Drivers climb into a skid steer's cab over the bucket, whose top rail slopes forward at 37.5° and is slippery with mud, so they need a level foothold that carries 1.5 kN. In side view, with x forward and z up from where the outer face of the bucket's back wall, carried on down at 72°, would meet the ground, the rail's flat top face runs from (186, 522) to (260, 465), and nothing may stand above the side plates at z = 532. Two go on each bucket, 3,000 a year, and the shop has no patterned plate.

A level tread on a slope needs one riser, so a single square bend makes the whole step. The tread is 47 mm deep and 238 mm wide, the riser 37 mm high, and the free edges of both rest on the rail, where they are welded.

Mild steel S235, 3 mm thick, is enough. Under a 100 mm wide shoe the tread sees 1,500 × 47 / 4 / (100 × 3² / 6) = 118 MPa.

Grip comes from ten lugs embossed in plain sheet, 1.5 mm high, in two staggered rows turned 45° opposite ways. The turret punch that parts the blank forms them too. The front row's centres lie 21 mm behind the nose, which keeps the lugs clear of the bend. With its lugs, the step tops out below z = 523.

CAD program (FreeCAD, mm):

```python
"""Step. Its origin lies mid-width on the nose's sharp corner, x forward and z up; on the bucket that corner sits at STEP_X, STEP_Z."""

from math import cos, radians, sin, tan

import FreeCAD as App
import Part
from FreeCAD import Vector

SHEET = 6  # thickness of the rail's plate
SHEET_R = 6
BACK_ANGLE = 72
SLOPE = 37.5  # of the rail's top
CROWN = 524  # height of the rail's top bend
STEP_W = 238
STEP_X = 238
STEP_Z = 521
STEP_T, STEP_R = 3, 4
LUG_L, LUG_W, LUG_H, LUG_ANGLE = 18, 3, 1.5, 45  # the flat top of a tread lug
LUG_PITCH, LUGS, LUG_ROWS = 42, 5, (21, 36)  # two staggered rows, so far behind the nose

X = Vector(1, 0, 0)
Z = Vector(0, 0, 1)


def way(angle):
    return Vector(cos(radians(angle)), sin(radians(angle)), 0)


def on_back(z, out=0):
    """Side view: the point at height z that lies so far behind the back wall."""
    return Vector(z / tan(radians(BACK_ANGLE)) - out / sin(radians(BACK_ANGLE)), z, 0)


def setback(angle, radius):
    """From a bend's sharp corner to where its radius begins."""
    return radius * tan(radians(angle / 2))


RAIL_BEND = BACK_ANGLE + SLOPE
SHEET_RO = SHEET_R + SHEET
RAIL_CORNER = on_back(CROWN - SHEET_RO * (1 - way(BACK_ANGLE).x)) + way(BACK_ANGLE) * setback(RAIL_BEND, SHEET_RO)
STEP_TOP = STEP_X - RAIL_CORNER.x - (RAIL_CORNER.y - STEP_Z + STEP_T) / tan(radians(SLOPE))
STEP_LEG = STEP_T + (STEP_TOP - STEP_T) * tan(radians(SLOPE))
STEP_RO = STEP_R + STEP_T


def lug():
    """One tread lug along x, centred on the origin: a ridge between two half cones."""
    half = (LUG_L - LUG_W) / 2
    top = LUG_W / 2
    foot = top + LUG_H
    section = Part.makePolygon([
        Vector(-half, -foot, 0),
        Vector(-half, foot, 0),
        Vector(-half, top, LUG_H),
        Vector(-half, -top, LUG_H),
        Vector(-half, -foot, 0),
    ])
    ridge = Part.Face(section).extrude(X * (2 * half))
    end = Part.makeCone(foot, top, LUG_H, Vector(0, half, 0), Z, 180)
    ends = [end.rotated(Vector(), Z, angle) for angle in (-90, 90)]
    return ridge.fuse(ends).removeSplitter()


def lugs(z):
    """Both rows of tread lugs, standing on height z."""
    rows = []
    for x, side in zip(LUG_ROWS, (1, -1)):
        turned = lug().rotated(Vector(), Z, side * LUG_ANGLE)
        for i in range(LUGS):
            rows.append(turned.translated(Vector(-x, (i - (LUGS - 1) / 2 + side / 4) * LUG_PITCH, z)))
    return rows


# Side view of the plate, drawn in XY and then stood upright
bend = Vector(-STEP_RO, -STEP_RO, 0)
outer = Part.Arc(Vector(-STEP_RO, 0, 0), bend + way(45) * STEP_RO, Vector(0, -STEP_RO, 0))
leg = Part.makePolygon([
    Vector(0, -STEP_RO, 0),
    Vector(0, -STEP_LEG, 0),
    Vector(-STEP_T, -STEP_LEG, 0),
    Vector(-STEP_T, -STEP_RO, 0),
])
inner = Part.Arc(Vector(-STEP_T, -STEP_RO, 0), bend + way(45) * STEP_R, Vector(-STEP_RO, -STEP_T, 0))
tread = Part.makePolygon([
    Vector(-STEP_RO, -STEP_T, 0),
    Vector(-STEP_TOP, -STEP_T, 0),
    Vector(-STEP_TOP, 0, 0),
    Vector(-STEP_RO, 0, 0),
])
profile = Part.Face(Part.Wire([outer.toShape(), leg, inner.toShape(), tread]))
profile = profile.rotated(Vector(), X, 90).translated(Vector(0, -STEP_W / 2, 0))

# Tread plate; its lugs are embossed in plain sheet, not rolled on
step = profile.extrude(Vector(0, STEP_W, 0))
step = step.fuse(lugs(0)).cut(lugs(-STEP_T)).removeSplitter()

result = step
Part.show(result)
```
